Around the second-stage rotor of an oil-sealed vane pump, this part forms the chamber in which gas is compressed to just over one atmosphere; vane tips rub it at 3.7 m/s. In mm from the shaft, u towards the inlet and v up, the rotor is Ø42.94 × 17.94, needs 0.06 end play and a 0.03 gap at the top, and its vanes slide out by 7; the plates on both faces are 72 wide from v −36 to 34, with five M5 screws on a Ø63 circle centred at v −3.5 (one at its top), two Ø5 dowels at (28, −21) and (−29, −19) and a Ø3 oil gallery at (30.5, −2). Gas arrives through the motor-side plate at (12, 20) and leaves upwards under a 10 wide reed, centred at u −12 and held by M4 screws at u 21 and 29; 3,000 are needed a year.

The rotor, its gap and the 7 mm vane travel fix the chamber: a 50 mm bore centred 3.5 mm below the shaft, and 18 mm long for the end play. I cast the block in iron, then grind the faces and hone the bore, since both must seal with only an oil film. The dowel holes are reamed together with the neighbouring plates once the 0.03 mm gap is set, so no single piece needs that accuracy.

The gas port's centre is 26.4 mm from the bore's centre, outside its 25 mm radius. A slot 9 mm wide and 8 mm deep therefore runs along the rim and opens the port to the chamber.

The outlet is a 6 mm hole straight up to the top face, where the reed laps it by 2 mm all round. It stands on the side where the chamber shrinks, close to the seal. The iron is 7.2 to 7.5 mm thick below the bore and 3.75 mm between the bore and the screw holes.

The part in FreeCAD (millimetres):

```python
"""Low stator."""

from math import atan2, cos, pi, radians, sin, sqrt, tan
import FreeCAD as App
import Part
from FreeCAD import Vector

PITCH = {3: 0.5, 4: 0.7, 5: 0.8, 6: 1}  # ISO 261 coarse
THREAD_DEPTH = {4: 9, 6: 14}
STOCK = 2  # on cast faces that are machined
BORE_D = 50
OFFSET = 3.5
LOW_T = 18
STACK_TOP, STACK_W, STACK_BOTTOM, STACK_CIRCLE = 34, 72, -36, 63
STACK_SCREWS = [(STACK_CIRCLE / 2 * sin(radians(a)), STACK_CIRCLE / 2 * cos(radians(a)) - OFFSET) for a in range(0, 360, 72)]
DOWELS, DOWEL_D = [(28, -21), (-29, -19)], 5  # uneven, so that each piece fits one way
DRIVE_W = 78
PORT_U = 12
PORT_V = 20
SCALLOP_D = 9
SCALLOP_L = 8
VALVE_D = 6
EXHAUST_AT = LOW_T / 2
REED_SCREWS = (21, 29)
OIL_V = -2
GALLERY_D = 3
GALLERY = (30.5, OIL_V)


def tapped(d, place):
    depth = THREAD_DEPTH[d]
    thread = Part.makeCylinder(d / 2, depth, place, Vector(0, -1, 0))
    drill = Part.makeCylinder((d - PITCH[d]) / 2, depth + 3 * PITCH[d], place, Vector(0, -1, 0))
    return thread.fuse(drill)


def stack_outline(z, inset):
    """The outline at height z, moved inwards by inset."""
    r = 6
    side, top = STACK_W / 2, STACK_TOP + STOCK
    (u1, v1), (u2, v2) = (22, STACK_BOTTOM), (side, -24)
    lean = atan2(v2 - v1, u2 - u1)
    low = (u1 - r * tan(lean / 2), v1 + r)
    high = (side - r, v2 + r * tan((pi / 2 - lean) / 2))

    # the boss round the gallery runs into the side through hollow fillets
    boss_r = DRIVE_W / 2 - GALLERY[0]
    du = side + r - GALLERY[0]
    dv = sqrt((boss_r + r) ** 2 - du ** 2)
    turn = atan2(dv, du)

    def arc(centre, radius, start, end):
        return [
            Vector(centre[0] + radius * cos(a), centre[1] + radius * sin(a), z)
            for a in (start, (start + end) / 2, end)
        ]

    path = [
        arc(low, r - inset, -pi / 2, lean - pi / 2),
        arc(high, r - inset, lean - pi / 2, 0),
        arc((side + r, GALLERY[1] - dv), r + inset, pi, pi - turn),
        arc(GALLERY, boss_r - inset, -turn, turn),
        arc((side + r, GALLERY[1] + dv), r + inset, pi + turn, pi),
        [Vector(side - inset, top - inset, z)],
        [Vector(inset - side, top - inset, z)],
        arc((-high[0], high[1]), r - inset, pi, 3 * pi / 2 - lean),
        arc((-low[0], low[1]), r - inset, 3 * pi / 2 - lean, 3 * pi / 2),
    ]
    edges = []
    for before, points in zip(path[-1:] + path[:-1], path):
        if before[-1].distanceToPoint(points[0]) > 1e-6:
            edges.append(Part.LineSegment(before[-1], points[0]).toShape())
        if len(points) == 3:
            edges.append(Part.Arc(*points).toShape())
    return Part.Wire(edges)


def stack_casting(thickness, stock=0):
    """The common outline of the stators, middle plate and end cover, with stock on the faces that are cut."""
    height = thickness + 2 * stock
    bottom = stack_outline(-stock, 0)
    top = stack_outline(thickness + stock, height * tan(radians(1)))
    return Part.makeLoft([bottom, top], True, True)


def stack_piece(thickness):
    def through(d, place):
        return Part.makeCylinder(d / 2, thickness + 2, Vector(*place, -1))

    machined = Part.makeBox(2 * DRIVE_W, 2 * STOCK, thickness + 2, Vector(-DRIVE_W, STACK_TOP, -1))
    piece = stack_casting(thickness).cut(machined)
    holes = [through(5.5, place) for place in STACK_SCREWS]
    holes += [through(DOWEL_D, place) for place in DOWELS]
    holes.append(through(GALLERY_D, GALLERY))
    return piece.cut(holes)


def on_top(z, *places):
    return [Vector(u, STACK_TOP, z) for u in places]


def scallop(side, z):
    """The ends of the slot along the bore's rim that opens a chamber to the transfer port."""
    return Vector(side * PORT_U, PORT_V, z), Vector(side * PORT_V, PORT_U, z)


LOW_INLET = scallop(1, LOW_T)


def slot(start, end):
    down = Vector(0, 0, -SCALLOP_L)
    start, end = start + down, end + down
    along = (end - start).normalize() * (SCALLOP_D / 2)
    across = Vector(-along.y, along.x, 0)
    outline = Part.Wire([
        Part.LineSegment(start - across, end - across).toShape(),
        Part.Arc(end - across, end + along, end + across).toShape(),
        Part.LineSegment(end + across, start + across).toShape(),
        Part.Arc(start + across, start - along, start - across).toShape(),
    ])
    return Part.Face(outline).extrude(Vector(0, 0, 2 * SCALLOP_L))


def stator(thickness, valve_at, start, end):
    block = stack_piece(thickness)
    block = block.cut(Part.makeCylinder(BORE_D / 2, thickness + 2, Vector(0, -OFFSET, -1)))
    block = block.cut(slot(start, end))
    for place in on_top(valve_at, -PORT_U):
        block = block.cut(Part.makeCylinder(VALVE_D / 2, STACK_TOP, place, Vector(0, -1, 0)))
    for place in on_top(valve_at, *REED_SCREWS):
        block = block.cut(tapped(4, place))
    return block.removeSplitter()


result = stator(LOW_T, EXHAUST_AT, *LOW_INLET)
Part.show(result)
```
